This is the long side of a solar module's frame: it holds the laminate's edge and carries it between mounting bolts.

- Frame 2278 mm long, mitred at 45°. Datum: outer face and mid-length.
- The laminate, 4.7 mm thick, starts 3 mm in and needs 6 mm of lap. Cells start at 16 mm; do not shade them.
- M8 bolts from behind, 26 mm in, at ±740 or ±924 mm.
- M4 earth screw near each end.
- Corner keys: legs 46 mm long, 25.6 mm high, 8.68 mm over their ribs. Crimps bear on ribs 24 and 36 mm along the leg.
- Snow: 3.06 N/mm, falling to zero over the last 567 mm at each end, plus 868 N at each corner. Suction: 1550 N a bolt.
- Depth up to 45 mm. Outdoors, -40 to +85 °C.
- 1,000,000 a year, sharing one section with the short sides.

A constant section at this number means an extrusion, in 6061-T6 (yield 240 MPa), anodised.

Snow decides the depth. With bolts at ±740 mm the middle sees 431 Nm. At 40 mm deep the section modulus is 2215 mm³, which gives 195 MPa. With bolts at ±924 mm it would be 484 MPa, so full snow there needs a third support at mid-length. Suction gives 215 MPa there; the flange round the bolts needs a test.

The front lip is 12 mm wide and stops 4 mm short of the cells. The channel is 5.6 mm high, which leaves 0.45 mm for silicone on each face, and has ramps at its mouth. Behind it an 8.6 x 25.8 mm chamber takes the key, with relieved corners for its sawn edges.

The 40 mm rear flange has 9 x 14 mm bolt slots, 4.5 mm earth holes at ±1000 mm, and drain slots clear of the keys. Four dimples, pressed in at assembly, lock the keys.

The model, in CadQuery:

```python
"""Long rail."""

import cadquery as cq

LENGTH = 2278
DEPTH = 40
FLANGE = 40
WALL, LIP_T, SHELF_T, FLANGE_T, RAIL_R = 1.6, 3.2, 3.2, 2.2, 0.4
LIP, MOUTH, CHAMBER_W, RELIEF = 12, 5.6, 8.6, 0.3  # front lip, glass channel, key chamber and its corners
RAMP_L, RAMP_H, GROOVE_X, GROOVE_R, GROOVE_H = 2, 0.8, 8, 1.5, 0.6  # the channel's lead-in and silicone groove
INNER_FACE = 2 * WALL + CHAMBER_W
CHAMBER_Z = LIP_T + MOUTH + SHELF_T
CHAMBER_H = DEPTH - FLANGE_T - CHAMBER_Z
MOUNT_SLOT, MOUNT_INSET, MOUNT_SPANS = (14, 9), 26, (1480, 1848)  # for M8 bolts (ISO 273 medium) with washers of 20 or more
DRAIN_SLOT, DRAIN_INSET = (8, 4), 5
DRAINS = (91, 159)  # from the corners
MITRE_SLOT, MITRE_INSET = (10, 5), 16.5
EARTH_D, EARTH_SPAN = 4.5, 2000  # in the rear flange, for an M4 screw, toothed washer and lug
KEY_FIRST_RIB = 12
KEY_RIB_PITCH = 6
RIB_LEAN = 0.5
CRIMP_RIBS, CRIMP_L, CRIMP_H, CRIMP_DEPTH = (2, 4), 3, 10, 0.75  # dimples driven in behind these ribs
SIDES = (-1, 1)
EARTH_HOLES = [(s * EARTH_SPAN / 2, MOUNT_INSET) for s in SIDES]


def rail_section():
    """Glass channel, key chamber and rear flange; x runs inward from the frame's outside."""
    shelf = LIP_T + MOUTH
    chamber_x, chamber_y = INNER_FACE / 2, CHAMBER_Z + CHAMBER_H / 2
    corner_x = CHAMBER_W / 2 - RAIL_R
    return (
        cq.Sketch()
        .polygon([(0, 0), (LIP, 0), (LIP, LIP_T - RAMP_H), (LIP - RAMP_L, LIP_T), (WALL, LIP_T), (WALL, shelf),
                  (INNER_FACE - RAMP_L, shelf), (INNER_FACE, shelf + RAMP_H), (INNER_FACE, DEPTH - FLANGE_T),
                  (FLANGE, DEPTH - FLANGE_T), (FLANGE, DEPTH), (0, DEPTH), (0, 0)])
        .push([(GROOVE_X, LIP_T + GROOVE_R - GROOVE_H)])
        .circle(GROOVE_R, mode="s")
        .reset()
        .vertices()
        .fillet(RAIL_R)
        .reset()
        .push([(chamber_x, chamber_y)])
        .rect(CHAMBER_W, CHAMBER_H, mode="s")
        .reset()
        # round corners that clear the key's sawn edges
        .push([(chamber_x + s * corner_x, chamber_y) for s in SIDES])
        .slot(CHAMBER_H + 2 * RELIEF - 2 * RAIL_R, 2 * RAIL_R, angle=90, mode="s")
        .reset()
    )


def dimples(face):
    """Four crimps as they stand off a face of the chamber's inner wall, each against a key's rib."""
    ends = [WALL + KEY_FIRST_RIB + k * KEY_RIB_PITCH + RIB_LEAN - CRIMP_L / 2 for k in CRIMP_RIBS]
    return (
        cq.Workplane("XZ", origin=(0, face, 0))
        .pushPoints([(s * (LENGTH / 2 - end), CHAMBER_Z + CHAMBER_H / 2) for s in SIDES for end in ends])
        .rect(CRIMP_L, CRIMP_H)
        .extrude(CRIMP_DEPTH, taper=30)
    )


# an overlong bar, cut to length by its mitres
mitres = (
    cq.Workplane("XY")
    .polyline([(-LENGTH / 2 - WALL, -WALL), (LENGTH / 2 + WALL, -WALL), (0, LENGTH / 2)])
    .close()
    .extrude(2 * DEPTH, both=True)
)
rail = cq.Workplane("YZ").placeSketch(rail_section()).extrude(LENGTH, both=True).intersect(mitres)

# the slots in the rail's back
back = cq.Workplane("XY", origin=(0, 0, DEPTH))
rail = (
    rail.copyWorkplane(back)
    .pushPoints([(s * span / 2, MOUNT_INSET) for s in SIDES for span in MOUNT_SPANS])
    .slot2D(*MOUNT_SLOT)
    .pushPoints([(s * (LENGTH / 2 - d), DRAIN_INSET) for s in SIDES for d in DRAINS])
    .slot2D(*DRAIN_SLOT)
    .moveTo(-(LENGTH / 2 - MITRE_INSET), MITRE_INSET)
    .slot2D(*MITRE_SLOT, angle=45)
    .moveTo(LENGTH / 2 - MITRE_INSET, MITRE_INSET)
    .slot2D(*MITRE_SLOT, angle=-45)
    .cutBlind(-FLANGE_T - RAIL_R)
)

rail = rail.union(dimples(WALL + CHAMBER_W)).cut(dimples(INNER_FACE))

result = rail.copyWorkplane(back).pushPoints(EARTH_HOLES).hole(EARTH_D)
```
